- Pushes the oil in a prosthetic knee's damper and houses its rotary valve. 150 a year.
- Datum: middle of the piston's seal, heights upward.
- Cylinder: 28 mm bore, 47 mm stroke, oil up to 16 MPa, so 8.0 kN. Upper rod seal for 12 mm.
- Valve rotor: 10 mm across, 16.4 long, centred on the datum. Two flats leave it 6 mm thick. It lies along the program's x in stance, and turns to -18° to lock, 9° to yield and 27° for swing. Its 3 mm shaft leaves upward to a servo and needs sealing.
- Top: a spring seat at 78.8 mm, then a rod eye with a 9 mm bore and two 3 mm cross pins at 85.3, each 5 mm off the axis. Nothing above 89.3.
- Below: a second rod with an M12 x 1 thread and 10 mm pilot, shouldering at -18.5.
- Press-in valves: four checks 5 x 6.5 mm, one relief 5 x 12.
- Resistance to bending: about 3.5 kN at 50 mm/s in stance, nearly none at 200 mm/s in swing.

A joint between piston and rod would have to carry 8.0 kN at every hard step, so I make them as one. It is turned from 42CrMo4, milled and drilled, then ground and hard chromed where the seals run. The valve's 10 mm bore is honed, and each rotor is ground to it with 0.01 mm of play, as oil would leak past a rotor in a drilled bore.

The rod is 11.94 mm with a 5.6 mm bore for the valve's shaft. At its tapered upper end that leaves 68 mm², or 118 MPa. Above the valve a pocket holds the shaft's O-ring, and a narrower 3.1 mm bore guides the shaft for 13.7 mm.

Opening sizes follow from the flow. At 50 mm/s the piston moves 25 cm³/s. Through a 0.6 mm hole that is 88 m/s, costing about 7 MPa and giving the 3.5 kN. For swing, four ports of 1.8 mm serve each direction, 10.2 mm² in all.

The ports must keep their angle to the servo, so two keyways in the top spigot take the cross pins. The rod's end tapers so that it enters the seal uncut.

CAD program (CadQuery, mm):

```python
"""Piston rod. Piston and push rod in one. Two keyways in the spigot clock its ports to the rod eye."""

import math
import cadquery as cq

EYE = (22, 18)  # y, z of the damper's upper pin
TRUNNION = (4, -190)  # y, z of its lower pins
DAMPER_LENGTH = math.dist(EYE, TRUNNION)
FINE = 1.0
EDGE = 0.5
BORE, ROD_BORE = 28, 12
ROD_D = ROD_BORE - 0.06
SEAL_RISE = 0.55
SEAL_LEAD = 2
SEAL_DEPTH = 1.7
SEAL_W = 2.6
PISTON_Z, PISTON_ENDS, PISTON_D, PISTON_LAND, PISTON_FLATS = 75.5, (-18.5, 11), 26, 2.6, (24, 3)
PISTON_CLOCK = 15  # degrees by which the keyways and the spanner flats are turned from x, clockwise from above
VALVE_BORE = 10
VALVE_ROOM = 16.6
PLUG_THREAD = 12
PLUG_PILOT = 2
PORT_D, PORT_ROWS, FLEXION_PORTS, EXTENSION_PORTS = 1.8, (3.6, 6.2), -17, -26  # an opposed pair in each row, at each angle
ORIFICE_Z, ORIFICE_MOUTH = sum(PORT_ROWS) / 2, (1.3, 6)
ORIFICES = {"stance": (0.6, -ORIFICE_Z, -43), "yield": (0.55, -ORIFICE_Z, 148)}  # d, z, angle
END_OF_SWING = (1.3, ORIFICE_Z, -55)  # never shut: the knee can always straighten
CHECK_SEAT = 6
CHECK_WAY = 3.5
CHECK_Z = 5.5
RELIEF, RELIEF_R, RELIEF_ANGLE, CARTRIDGE_SEAT = (5, 12, 3), 9.5, 215, 4.94  # the locking lands of both kinds bite into this seat
SHAFT_BORE = 3.1
SHAFT_GUIDE = 15
SHAFT_ROOM = 5.6
SHAFT_SEAL = (4.6, 1.3)
ROD_SPIGOT, ROD_KEY_D, ROD_KEY_Y, ROD_KEY_Z = 9, 3, 5, -48
EYE_L = 52
POCKET_ENDS = (-10.5, -44)
SEAT_T = 2.5
EYE_Z = DAMPER_LENGTH - PISTON_Z
ROD_SHOULDER, ROD_TOP = EYE_Z - EYE_L - SEAT_T, EYE_Z + POCKET_ENDS[1] - 0.2
Z = cq.Vector(0, 0, 1)


def radial(angle):
    """The unit vector at an angle from x."""
    return cq.Vector(math.cos(math.radians(angle)), math.sin(math.radians(angle)), 0)


def hole(at, along, d, depth):
    return cq.Solid.makeCylinder(d / 2, depth, cq.Vector(at), cq.Vector(along))


def core(size, pitch):
    return round(size - pitch + 0.01, 1)


def groove(r, root, middle, width=SEAL_W):
    return [(r, middle - width / 2), (root, middle - width / 2), (root, middle + width / 2), (r, middle + width / 2)]


def spanner_flats(across, low, height, turn=0):
    return (
        cq.Workplane("XY", origin=(0, 0, low))
        .polarArray(across / 2 + 2, turn, 360, 2)
        .rect(4, 2 * across)
        .extrude(height)
    )


LAND_R, ROOM_Z, (PISTON_LOW, PISTON_HIGH), SPIGOT_FIT = BORE / 2 - 0.05, VALVE_ROOM / 2, PISTON_ENDS, ROD_SPIGOT - 0.03
# The land's sides coincide with the seal groove's position along z, not its width
PISTON_LINE = [(PISTON_D / 2 - EDGE, PISTON_LOW), (PISTON_D / 2, PISTON_LOW + EDGE), (PISTON_D / 2, -PISTON_LAND), (LAND_R, -PISTON_LAND), *groove(LAND_R, BORE / 2 - SEAL_DEPTH, 0), (LAND_R, PISTON_LAND),
               (PISTON_D / 2, PISTON_LAND), (PISTON_D / 2, PISTON_HIGH - EDGE), (PISTON_D / 2 - EDGE, PISTON_HIGH), (ROD_D / 2 + EDGE, PISTON_HIGH), (ROD_D / 2, PISTON_HIGH + EDGE),
               (ROD_D / 2, ROD_SHOULDER - SEAL_LEAD), (ROD_D / 2 - SEAL_RISE, ROD_SHOULDER), (SPIGOT_FIT / 2, ROD_SHOULDER), (SPIGOT_FIT / 2, ROD_TOP - EDGE), (SPIGOT_FIT / 2 - EDGE, ROD_TOP)]
PLUG_THREAD_END = -ROOM_Z - PLUG_PILOT - 1.6 * FINE


def port(z, angle):
    """A port's mouth on the piston, and its way in."""
    out = radial(angle)
    return out * (PISTON_D / 2) + Z * z, out * -1


PORTS = [port(way * z, angle + turn) for way, angle in ((-1, FLEXION_PORTS), (1, EXTENSION_PORTS)) for turn in (0, 180) for z in PORT_ROWS]
CHECKS = [port(z, angle) for z in (-CHECK_Z, CHECK_Z) for angle in (90, 270)]  # pressure shuts each, and drives it onto its step
CHECK_DEPTH, PISTON_WALL = PISTON_D / 2 - CHECK_SEAT, (PISTON_D - VALVE_BORE) / 2
RELIEF_MOUTH = radial(RELIEF_ANGLE) * RELIEF_R + Z * PISTON_LOW

rod = (
    cq.Workplane("XZ")
    .polyline([(0, PISTON_LOW), *PISTON_LINE, (0, ROD_TOP)])
    .close()
    .revolve(360, (0, 0, 0), (0, 1, 0))
    .cut(spanner_flats(PISTON_FLATS[0], PISTON_HIGH - PISTON_FLATS[1], PISTON_FLATS[1], -PISTON_CLOCK))
    # a blind thread with the rest of its core hole
    .cut(hole((0, 0, PISTON_LOW), Z, PLUG_THREAD, PLUG_THREAD_END - PISTON_LOW))
    .cut(hole((0, 0, PISTON_LOW), Z, core(PLUG_THREAD, FINE), PLUG_THREAD_END - PISTON_LOW + 1.6 * FINE))
    .cut(hole((0, 0, PISTON_LOW), Z, VALVE_BORE, ROOM_Z - PISTON_LOW))
    .cut(hole((0, 0, ROOM_Z), Z, *SHAFT_SEAL))
    .cut(hole((0, 0, ROOM_Z), Z, SHAFT_BORE, SHAFT_GUIDE))
    .cut(hole((0, 0, ROOM_Z + SHAFT_GUIDE), Z, SHAFT_ROOM, ROD_TOP))
)
for mouth, way in PORTS:
    rod = rod.cut(hole(mouth, way, PORT_D, PISTON_WALL + 1))
for d, z, angle in ORIFICES.values():
    rod = rod.cut(hole(*port(z, angle), *ORIFICE_MOUTH))
    rod = rod.cut(hole(*port(z, angle), d, PISTON_WALL + 1))
rod = rod.cut(hole(*port(*END_OF_SWING[1:]), END_OF_SWING[0], PISTON_WALL + 1))
for mouth, way in CHECKS:
    rod = rod.cut(hole(mouth, way, CARTRIDGE_SEAT, CHECK_DEPTH))
    rod = rod.cut(hole(mouth, way, CHECK_WAY, PISTON_WALL + 1))
rod = rod.cut(hole(RELIEF_MOUTH, Z, CARTRIDGE_SEAT, RELIEF[1]))
rod = rod.cut(hole(RELIEF_MOUTH, Z, RELIEF[2], PISTON_HIGH - PISTON_LOW))

keyways = (
    cq.Workplane("XZ", origin=(0, 0, EYE_Z + ROD_KEY_Z))
    .pushPoints([(ROD_KEY_Y, 0), (-ROD_KEY_Y, 0)])
    .circle((ROD_KEY_D + 0.02) / 2)
    .extrude(ROD_SPIGOT, both=True)
    .rotate((0, 0, 0), (0, 0, 1), -PISTON_CLOCK)
)

result = rod.cut(keyways)
```
